- Upper skin of a drone's box frame, 46 mm above the floor plate. It must give access to the electronics.
- Positions from the plate's centre, x across and y along.
- M4 screws into wall pillars at (±119, ±50), (±119, ±150), (±119, ±210), (±58, ±289) and (±92, ±289).
- M4 screws into arm-root blocks at (±111.6, ±299.1), (±133.6, ±260.9), (±59.6, ±269.1) and (±81.6, ±230.9). The blocks are 54 wide and lie square to arms that point out at 30° to x.
- Boards to reach from above fill x ±98, y ±167.
- A lid of 226 x 370 lands on top. Its M3 screws stand at x ±105.5, y 0, ±80, ±160, and at (±40, ±177.5).
- Each arm presses with up to 1.4 kN in the plate's plane, mostly across the body.
- Outdoor use. We need 100 a year.

Access and strength compete here. The boards fill 196 x 334 mm, so the opening is 196 x 340 mm with 3 mm corners. Corners of 20 mm would cover the corners of the board area by 6 mm, and hide 2.3 mm of two 5.7 mm screw heads at (94, 161) and (-94, -161). The lid's gasket would hide them just the same, so its designer is asked to give its opening 3 mm corners too. The arms press across the body near its ends, and there the plate runs on unbroken for 133 mm beyond the opening. Two arms facing each other put about 1.4 kN x cos 30° on 133 x 1.5 mm, or 6 MPa. Lengthwise, each 35 mm strip beside the opening takes 1.4 kN x sin 30°, or 0.7 kN. That is 15 MPa where a 4.5 mm hole cuts it. The opening's tight corners gather stress, but even four times the strip's plain 13 MPa is only 53 MPa, and 6061-T6 yields at about 240 MPa. The side wall's flange lies under the strip, so it can only bow upward between pillars 100 mm apart; as a strut with fixed ends it buckles at about 2.7 kN.

1.5 mm 6061-T6 sheet, cut by laser, does this without bends. Ears at the corners cover the root blocks.

The lid's screws need threads, and 1.5 mm of sheet holds only three turns of M3. Fourteen 4.2 mm holes therefore take clinch nuts, which are pressed in from below and stay put when the lid is off.

CAD program (FreeCAD, mm):

```python
"""Top plate."""

import math
import FreeCAD as App
import Part
from FreeCAD import Vector

HUB = 495  # rotor axes from both centre planes
ARM_Z = 416  # arm axes above the ground
ARM_ANGLE = 30  # arms against the x axis
CLEAR = {2: 2.4, 3: 3.4, 4: 4.5}  # clearance holes
PLATE_T = 1.5
FRAME_X, FRAME_Y = 133, 303  # half sizes of the plates
EAR_W, EAR_OVER = 60, 2  # the plates' corners over the root blocks
SIDE_X = 129
END_Y = 299
STANDOFF_INSET = 10
SIDE_STATIONS, END_STATIONS = (-210, -150, -50, 50, 150, 210), (-92, -58, 58, 92)  # standoffs along each wall
SIDE_STANDOFFS = [(sx * (SIDE_X - STANDOFF_INSET), y) for sx in (1, -1) for y in SIDE_STATIONS]
END_STANDOFFS = [(x, sy * (END_Y - STANDOFF_INSET)) for sy in (1, -1) for x in END_STATIONS]
STANDOFFS = SIDE_STANDOFFS + END_STANDOFFS
OPENING = (196, 340, 3)  # under the hatch: width, length, corner radius; rounder corners would cover the boards' corners
HATCH_SCREWS = [(sx * 105.5, y) for sx in (1, -1) for y in (-160, -80, 0, 80, 160)] + [(x, sy * 177.5) for sy in (1, -1) for x in (-40, 40)]
CLINCH_HOLE = 4.2
ROOT_X = -425  # outer face of the outer root block
ROOT_T = 10
ROOT_PITCH = 60
ROOT_SCREW_Y = 22
ROOT_XS = (ROOT_X - ROOT_T / 2, ROOT_X - ROOT_T / 2 - ROOT_PITCH)


def square_of(pitch):
    return [(sx * pitch / 2, sy * pitch / 2) for sx, sy in ((1, 1), (-1, 1), (-1, -1), (1, -1))]


def turned(points):
    """The points and their twins, half a turn about the centre."""
    return [*points, *((-x, -y) for x, y in points)]


def spot(place, x, y):
    return place.multVec(Vector(x, y, 0))


def holes(d, points):
    return [Part.makeCylinder(d / 2, PLATE_T + 2, Vector(x, y, -1)) for x, y in points]


def fillet_upright(solid, radius):
    edges = [e for e in solid.Edges if abs(e.Vertexes[0].Z - e.Vertexes[-1].Z) > 1e-3]
    return solid.makeFillet(radius, edges)


HEADINGS = (ARM_ANGLE, 180 - ARM_ANGLE, 180 + ARM_ANGLE, -ARM_ANGLE)
HUBS = square_of(2 * HUB)
ARMS = [App.Placement(Vector(x, y, ARM_Z), App.Rotation(Vector(0, 0, 1), heading)) for (x, y), heading in zip(HUBS, HEADINGS)]
ROOT_SCREWS = [tuple(spot(arm, x, y))[:2] for arm in ARMS for x in ROOT_XS for y in (ROOT_SCREW_Y, -ROOT_SCREW_Y)]


def frame_plate():
    """The plate, a long rectangle with an ear over each arm's root, and its M4 clearance holes."""
    slope = math.tan(math.radians(ARM_ANGLE))
    side, end = spot(ARMS[0], ROOT_X + EAR_OVER, -EAR_W / 2), spot(ARMS[0], ROOT_X + EAR_OVER, EAR_W / 2)
    corner = [(FRAME_X, side.y - (side.x - FRAME_X) * slope), (side.x, side.y), (end.x, end.y), (end.x - (end.y - FRAME_Y) / slope, FRAME_Y)]
    outline = [Vector(x, y, 0) for x, y in turned(corner + [(-x, y) for x, y in reversed(corner)])]
    plate = Part.Face(Part.makePolygon(outline + outline[:1])).extrude(Vector(0, 0, PLATE_T))
    plate = fillet_upright(plate, 4)
    return plate.cut(holes(CLEAR[4], STANDOFFS + ROOT_SCREWS))


width, length, radius = OPENING
opening = Part.makeBox(width, length, PLATE_T + 2, Vector(-width / 2, -length / 2, -1))
opening = fillet_upright(opening, radius)

plate = frame_plate().cut([opening] + holes(CLINCH_HOLE, HATCH_SCREWS))

result = plate
Part.show(result)
```
